When a loaded tracked sprayer turns, the ground pushes its front idler sideways with up to 1,300 N, and the 8 mm S355 plate that guides the idler must not bend away. This part stiffens that plate. Lengthwise, from the front edge of the plate's joint to the frame: the joint reaches 200 mm back, the idler's axle lies up to 201 mm ahead and the plate ends 244 mm ahead. Near the joint an opening leaves a strip of plate only 82 mm high to carry the bending. There are 50 mm of room sideways from the plate, beside a moving track, in mud and stones; 800 pieces a year.

Bending is worst at the joint's edge: 1,300 N × 201 mm = 261 N m. The bare strip, 82 × 8 mm, has a section modulus of 875 mm³ and would see 299 MPa. It would also flex a good deal, because it is thin in just this direction.

A rib standing on edge cures both. At 45 × 5 mm it raises the strip's second moment of area from 3,500 to about 159,000 mm⁴ and brings the stress down to about 69 MPa. Its 45 mm stay inside the 50 mm of room.

The rib follows the moment. It has full height from 90 mm behind the joint's edge up to that edge, then falls to 8 mm near the plate's nose, where little bending is left. It runs 180 mm back over the joint, so that the load passes into the frame gradually.

It is laser cut from S355, like the plate, and welded along its straight edge. The open edges are deburred before powder coating.

The part in CadQuery (millimetres):

```python
"""Beam rib. x points forward, and the front edge of the plate's joint to the frame lies at x = 330; y = 0 is the plate's face."""

import cadquery as cq

RIB_OUTLINE, RIB_T = [(150, 0), (545, 0), (545, 8), (330, 45), (240, 45), (150, 8)], 5  # x, height; welded outside each plate, against the idler's side load

result = cq.Workplane("XY").polyline(RIB_OUTLINE).close().extrude(RIB_T / 2, both=True)
```
